A gearmotor swings each of the three shutters in our sputter coater. Design the plate that carries it above the chamber, in room air; 120 a year.

Datum is the shutter shaft's axis and the motor's face; 180° points to the gun. On top sit the motor (pilot 17.9 mm, two M3 holes at radius 14, ±90°) and its cover (48 mm across, two M3 holes at radius 21.25, 50° and 230°). Underneath, a post 8 × 20 mm stands 29 mm out at −35°, broad side across the radius, with two M4 holes 10 mm apart.

A 16 mm coupling starts 9 mm below the face. Its 4 mm finger, 13.5 mm below the face and reaching to radius 15.5, must stop 42.5° either side of 180°, against two 4 × 16 mm dowels. The motor gives 0.8 N m, and 2 N m stalled. The gun's 36 mm cap slides past on an axis 50 mm away.

The plate joins motor, cover and post, and it also holds the shutter's end stops. With the stops here, a stalled motor pushes against its own plate and spares the post its torque.

It is milled from 8 mm aluminium and nickel plated. That thickness holds 7.5 mm of each dowel and leaves 1 mm above the coupling. The dowels press into 3.98 mm holes at radius 13, and the finger meets them at 12.4: a stall gives 2 / 0.0124 = 161 N. Finger and dowel, both 4 mm thick, meet 17.9° before their centres would, so the holes stand 85 + 2 × 17.9 = 120.8° apart.

The round part is 50 mm across, just wider than the cover. Toward the gun this leaves 50 − 25 − 18 = 7 mm beside the sliding cap. A tab 20 mm wide reaches out to 35 mm over the post, and its screw heads clear the cover by almost 2 mm. The 18 mm bore centres the motor's pilot.

The part in CadQuery (millimetres):

```python
"""Motor plate."""

from math import asin, cos, degrees, radians, sin
import cadquery as cq

SHUTTER_SWING = 85
BRACKET_AZ = -35
BRACKET_OUT = 29
PLATE_T = 8
CAN_D = 48
MOTOR_SCREW_R = 14
STOP_D = 4
STOP_SEAT = 3.98
STOP_R = 13
CLEAR = {2: 2.4, 3: 3.4, 4: 4.5, 5: 5.5, 6: 6.6, 8: 9}


def polar(r, angle):
    return r * cos(radians(angle)), r * sin(radians(angle))


def circle_of(r, count, start=0):
    return [polar(r, start + 360 * k / count) for k in range(count)]


MOTOR_SCREWS, CAN_SCREWS = circle_of(MOTOR_SCREW_R, 2, 90), circle_of(21.25, 2, 50)
BRACKET_SCREWS = [(BRACKET_OUT, -5), (BRACKET_OUT, 5)]
SHUTTER_STOPS = [polar(STOP_R, 180 - s * (SHUTTER_SWING / 2 + degrees(asin(STOP_D / STOP_R)))) for s in (-1, 1)]

bracket = (
    cq.Workplane("XY")
    .center(BRACKET_OUT - 4, 0)
    .rect(20, 20)
    .extrude(-PLATE_T)
    .edges("|Z")
    .fillet(2)
    .rotate((0, 0, 0), (0, 0, 1), BRACKET_AZ)
)

part = cq.Workplane("XY").circle(CAN_D / 2 + 1).extrude(-PLATE_T).union(bracket)
part = part.faces(">Z").workplane(origin=(0, 0, 0)).hole(18)
part = (
    part.faces(">Z")
    .workplane(origin=(0, 0, 0))
    .pushPoints(MOTOR_SCREWS + CAN_SCREWS)
    .hole(CLEAR[3])
)
part = (
    part.faces(">Z")
    .workplane(origin=(0, 0, 0))
    .transformed(rotate=(0, 0, BRACKET_AZ))
    .pushPoints(BRACKET_SCREWS)
    .hole(CLEAR[4])
)
part = (
    part.faces(">Z")
    .workplane(origin=(0, 0, 0))
    .pushPoints(SHUTTER_STOPS)
    .hole(STOP_SEAT)
)

result = part
```
